- The pivot of a corkscrew's worm, which swings 110° on it and pulls the cork through it.
- Datum: middle of the handle's thickness, on the pin's axis.
- The worm's tang is 2.9 mm thick, centred in a 3 mm slot. It is 4.6 mm wide, but 3.8 mm at its faces, and needs at least 0.8 mm of wall beside its eye.
- On each side follow a 1.2 mm steel liner and a steel bolster, whose gently curved outer surface lies about 5.7 mm from the datum. Their holes are drilled to suit.
- Load: 690 N across the pin, from cork and spring together, without permanent set.
- Nothing may stand out from the bolsters, and the pin must never work loose.
- Wet with wine; 400 a year.

The tang limits the pin: 3.8 mm less two 0.8 mm walls leaves an eye of 2.2 mm at most. I take 2 mm wire, ground to 1.98 mm, in a 2.1 mm eye.

In double shear 690 N gives 690/6.16 = 112 MPa. Bending decides the material. Half the load, acting about 0.8 mm from its seat, makes 345 × 0.8/0.76 = 360 MPa, and more if the liners give at their edges. Annealed 304 would bend, so the pin is cold-drawn 304 with a yield of 450 MPa. The margin is thin, and I want it proved by a pull test.

The steel is still ductile enough to peen. Each end is spread to 2.5 mm over its outer 0.9 mm, in a matching recess, and locks the pin both ways without a thread or clip. The ends are then dressed to the slope of the bolster, so the finished pin lies flush.

The part in FreeCAD (millimetres):

```python
"""Worm pin."""

from math import pi, radians, tan
import FreeCAD as App
import Part
from FreeCAD import Vector

SLOT = 3
LINER_T = 1.2
CHEEK = SLOT / 2 + LINER_T  # seat of bolsters and scales
STATIONS = [
    (0, -5.5, 6.2, 3.5), (8, -6, 9.1, 3.3), (19, -5.5, 11.5, 3.2), (28, -3.4, 13.3, 3.15),  # belly under the lever
    (37, -0.3, 14.9, 3.6), (45, -0.1, 16, 4.25), (55, -0.6, 17.4, 5), (64, -1.9, 18.5, 5.5),
    (74, -4.6, 19, 5.9), (84, -7.5, 18.5, 6), (94, -10.5, 16.7, 5.9), (101, -11.2, 14.1, 5.5),
    (107, -8.5, 9.4, 4.4), (110, -4.6, 4.6, 3.2)]
NOSE, BUTT = -5, 111.3
LAND, OVERHANG = 1.5, 0.3  # the crown springs from this height, so far outside the outline
WORM_PIVOT, WORM_PIN_D = (25, 0), 2
FLARE, FLARE_DEPTH, DRILL_POINT = 0.5, 0.9, 118  # peened ends
PIN_PLAY = 0.02


def crown():
    """The swell that bolster and scale share, standing on the liner."""
    rows = [(NOSE - 1, *STATIONS[0][1:]), *STATIONS, (BUTT + OVERHANG, -1.2, 1.2, LAND + 0.6)]
    sections = []
    for x, belly, back, height in rows:
        half = (back - belly) / 2 + OVERHANG
        middle = (back + belly) / 2
        a = Vector(x, middle - half, LAND - 5)
        b = Vector(x, middle + half, LAND - 5)
        c = Vector(x, middle + half, LAND)
        d = Vector(x, middle - half, LAND)
        ellipse = Part.Ellipse(c, Vector(x, middle, height), Vector(x, middle, LAND))
        sections.append(Part.Wire([
            Part.LineSegment(a, b).toShape(),
            Part.LineSegment(b, c).toShape(),
            Part.ArcOfEllipse(ellipse, 0, pi).toShape(),
            Part.LineSegment(d, a).toShape(),
        ]))
    return Part.makeLoft(sections, True, False, False, 8)  # solid, smooth, open, up to degree 8


swell = crown()


def on_crown(point):
    """The point of the crown over a point of the liner."""
    x, y = point
    inside = Part.makeLine(Vector(x, y, 0), Vector(x, y, 20)).common(swell)
    return Vector(x, y, max(v.Z for v in inside.Vertexes))


def peened(d, place, proud):
    """A pin through the whole handle, flared under the crown at both ends."""
    top = CHEEK + on_crown(place).z
    r, flare = d / 2, (d + FLARE) / 2
    neck = top - FLARE_DEPTH - FLARE / 2 / tan(radians(DRILL_POINT / 2))
    upper = [(r, neck), (flare, top - FLARE_DEPTH), (flare, top + proud), (0, top + proud)]
    lower = [(px, -pz) for px, pz in reversed(upper)]
    points = [Vector(px, 0, pz) for px, pz in lower + upper]
    profile = Part.Face(Part.makePolygon(points + points[:1]))
    return profile.revolve(Vector(0, 0, 0), Vector(0, 0, 1), 360)


d = WORM_PIN_D
place = WORM_PIVOT

pin = peened(d - PIN_PLAY, place, 1)
x, y = place
top, along, across = on_crown(place), on_crown((x + 0.5, y)), on_crown((x, y + 0.5))
normal = (along - top).cross(across - top)
waste = Part.makeCylinder(5, 5, Vector(0, 0, CHEEK + top.z), normal)

result = pin.cut(waste).cut(waste.mirror(Vector(0, 0, 0), Vector(0, 0, 1)))
Part.show(result)
```
